Design the surface that carries a short conveyor belt and the parcel on it. Datum: midway between the two roller axes, x along the belt, y across, z up.

The rollers are 50 mm across, at x = ±171; one can be moved in to 158. The belt is 280 wide, its inner face at z = 25, and it has a guide strip 6 wide and 3 high along its middle, underneath. The returning belt passes at z = -25.

Side plates stand with their inner faces at y = ±142. They have 4.5 mm holes at x = ±85, z = 7, reached from outside only. Screw heads 7.6 across stand 2.2 mm in from those faces at x = ±129, z = ±8.

The load is 200 N, sliding at 1 m/s, among paper dust. Two go in each machine, 400 a year.

The belt rubs here all day, so the surface must be smooth and stay so without paint. I use 2 mm stainless 304, laser-cut and bent, with its top at z = 25, level with the rollers.

The sheet spans the side plates. Taken as a strip 272 mm long in x, 200 N spread over the 284 mm span gives 7.1 N m on 181 mm³: 39 MPa.

A bent vee along the middle clears the guide strip by 1.2 mm below its corners, so the belt rests on its full faces and not on the strip.

Flanges 28 mm high turn down along both side plates. Each has two 5.4 mm holes for pressed-in nuts, since nobody can hold a nut inside. The flanges stop at x = ±110, and the sheet's ends narrow to 272 mm, clear of the screw heads.

A parcel's weight drags the belt across the sheet's top edges at both ends and at the shoulders where it narrows. Between these, the belt overhangs the narrowed sheet by 4 mm a side and rubs along its edges. Left square from the laser, all these edges would wear the belt, so they have a 1 mm radius, rounded and polished before the sheet is bent. The radius runs on through the vee and down the flanges' ends.

The model, in FreeCAD:

```python
"""Slider bed. A vee along its middle clears the belt's guide strip."""

import math
import FreeCAD as App
import Part
from FreeCAD import Vector

CLINCH = {4: (5.4, 7.9, 2), 5: (6.4, 8.7, 2)}  # shank, body, height
ROLLER_D = 50
PLATE_Y = 142
BED_T = 2
BED_HALF = 136
BED_FLANGE = 110
BED_VEE = (11, 6)
BED_EDGE = 1  # radius of the top edges under the belt, polished before bending
BED_SCREWS = [(-85, 7), (85, 7)]


def grid(dx, dy):
    return [(x * dx / 2, y * dy / 2) for x in (-1, 1) for y in (-1, 1)]


def folded(points, t, r):
    """The section of a bent sheet, square to x: points on its middle line, its thickness and its inner radius."""
    ways = [(b - a).normalize() for a, b in zip(points, points[1:])]
    left = [Vector(1, 0, 0).cross(w) for w in ways]
    edges = []
    for side in (t / 2, -t / 2):
        last = points[0] + left[0] * side
        for k, corner in enumerate(points[1:-1]):
            turn = math.copysign(1, ways[k].cross(ways[k + 1]).x)
            centre = corner - ways[k] * ((r + t / 2) * math.tan(ways[k].getAngle(ways[k + 1]) / 2)) + left[k] * (turn * (r + t / 2))
            a, m, b = [centre + n * (side - turn * (r + t / 2)) for n in (left[k], (left[k] + left[k + 1]).normalize(), left[k + 1])]
            edges.append(Part.LineSegment(last, a).toShape())
            edges.append(Part.Arc(a, m, b).toShape())
            last = b
        edges.append(Part.LineSegment(last, points[-1] + left[-1] * side).toShape())
    for point, n in ((points[0], left[0]), (points[-1], left[-1])):
        edges.append(Part.LineSegment(point + n * (t / 2), point - n * (t / 2)).toShape())
    return Part.Face(Part.Wire(Part.sortEdges(edges)[0]))


top, y, edge = ROLLER_D / 2 - BED_T / 2, PLATE_Y - BED_T / 2, PLATE_Y - 3 * BED_T
vee = [(-BED_VEE[0], top), (0, top - BED_VEE[1]), (BED_VEE[0], top)]
section = [(-y, -3), (-y, top), *vee, (y, top), (y, -3)]
bed = folded([Vector(-BED_HALF, *p) for p in section], BED_T, BED_T).extrude(Vector(2 * BED_HALF, 0, 0))

# room for the screw heads at x = ±129
notch_x, notch_y = BED_HALF - BED_FLANGE, PLATE_Y - edge
for cx, cy in grid(2 * BED_HALF, 2 * PLATE_Y):
    bed = bed.cut(Part.makeBox(2 * notch_x, 2 * notch_y, 2 * ROLLER_D, Vector(cx - notch_x, cy - notch_y, -ROLLER_D)))

# ends, shoulders and notch sides, but not the bend lines, whose middles lie at x = 0
bed = bed.makeFillet(BED_EDGE, [
    e for e in bed.Edges
    if abs(e.CenterOfMass.z - ROLLER_D / 2) < 1e-3 and abs(e.CenterOfMass.x) > BED_FLANGE - 1
])

for x, z in BED_SCREWS:
    bed = bed.cut(Part.makeCylinder(CLINCH[4][0] / 2, 2 * PLATE_Y + 2, Vector(x, -PLATE_Y - 1, z), Vector(0, 1, 0)))

result = bed
Part.show(result)
```
